- Protects the middle of a robot's controller board from fingers, tools and dropped screws, and takes the strain off its leads.
- Datum: the board's centre, on its upper face. The board is 104 x 150 mm.
- Four M3 screws at 94 x 140 mm hold the board down and can hold this part too.
- Plugs stand in two rows, 44 mm either side of the centre line, seven to a row, 19 mm apart. They must stay free to unplug, and their leads rise straight up.
- The circuit between the rows needs 15 mm of height.
- Leads are fastened with cable ties up to 3.5 mm wide.
- Vibration from hard wheels; up to 60 °C.
- Number: 150 a year.

A hood with thin upright rails and rows of cross holes would need a mould with slides. At 150 a year I sinter it in PA12, which needs neither tool nor draft.

The hood is 66 mm wide, so its sides stand 11 mm inside the plugs' centre lines and every plug stays open to the hand. Walls are 2 mm. It is 19 mm high outside and 17 mm inside, which clears the circuit. It stays open below, so the powder falls out.

At each corner a 2 mm tab reaches out to one of the board's own screws, so the cover needs no fixings of its own.

The two sides carry on up to 44 mm as rails. Beside each plug a rail has a pair of 4 mm holes, 9 mm apart and 38 mm up. A tie through the pair holds the lead there, so a tug ends at the rail and not at the plug.

The model, in build123d:

```python
"""Board cover. Stands on the board between its two rows of plugs, under the board's screws."""

from build123d import *

CLEARANCE = {3: 3.4, 4: 4.5, 5: 5.5, 6: 6.6, 8: 9, 12: 12.2}
BOARD_HOLES = (94, 140)
PLUG_ROWS = {-44: ("upper limit", "cart sensor", "steering driver", "pin driver", "sounder", "lower limit", "tag reader"),
             44: ("nose", "safety bus", "tail", "traction", "radio", "safety", "supply")}
BOARD_PLUGS = {name: (x, 19 * (k - 3)) for x, row in PLUG_ROWS.items() for k, name in enumerate(row)}
HOOD, HOOD_WALL, TIE_RAIL = (66, 148, 19), 2, 44  # the cover over the board's circuit; its sides rise into rails to which the leads are tied
BASE = (Align.CENTER, Align.CENTER, Align.MIN)
CUT = Mode.SUBTRACT
UP = (0, 0, 1)
DOWN = (0, 0, -1)
RIGHT = (1, 0, 0)


def aim(at, way=UP):
    """A place whose z axis points along way."""
    return Plane(origin=at, z_dir=way, x_dir=(0, 1, 0) if abs(way[0]) > 0.99 else Vector(1, 0, 0) - Vector(way) * way[0]).location


def grid(width, length, x=0, y=0):
    return [(u, v) for v in span(length, y) for u in span(width, x)]


def level(spots, z):
    return [(x, y, z) for x, y in spots]


def holes(spots, d, depth, way=DOWN):
    with Locations(*[aim(spot, way) for spot in spots]):
        Cylinder(d / 2, depth, align=BASE, mode=CUT)


def block(xs, ys, zs, radius=0, mode=Mode.ADD):
    """A box between two x, y and z, with rounded upright edges."""
    with BuildSketch(Plane.XY.offset(min(zs))) as sketch:
        with Locations((sum(xs) / 2, sum(ys) / 2)):
            size = abs(xs[1] - xs[0]), abs(ys[1] - ys[0])
            RectangleRounded(*size, radius) if radius else Rectangle(*size)
    extrude(sketch.sketch, amount=abs(zs[1] - zs[0]), dir=UP, mode=mode)


def span(size, middle=0):
    return middle - size / 2, middle + size / 2


width, length, height = HOOD
with BuildPart() as cover:
    for y in span(BOARD_HOLES[1]):
        block(span(BOARD_HOLES[0] + 8), span(8, y), (0, HOOD_WALL), 3)
    block(span(width), span(length), (0, height))
    for x in span(width - HOOD_WALL):
        block(span(HOOD_WALL, x), span(length), (height, TIE_RAIL))
    block(span(width - 2 * HOOD_WALL), span(length - 2 * HOOD_WALL), (0, height - HOOD_WALL), mode=CUT)
    holes([(-width / 2, y + dy, TIE_RAIL - 6) for y in sorted({y for _, y in BOARD_PLUGS.values()}) for dy in span(9)], 4, width, RIGHT)
    holes(level(grid(*BOARD_HOLES), HOOD_WALL), CLEARANCE[3], HOOD_WALL)

result = cover.part
```
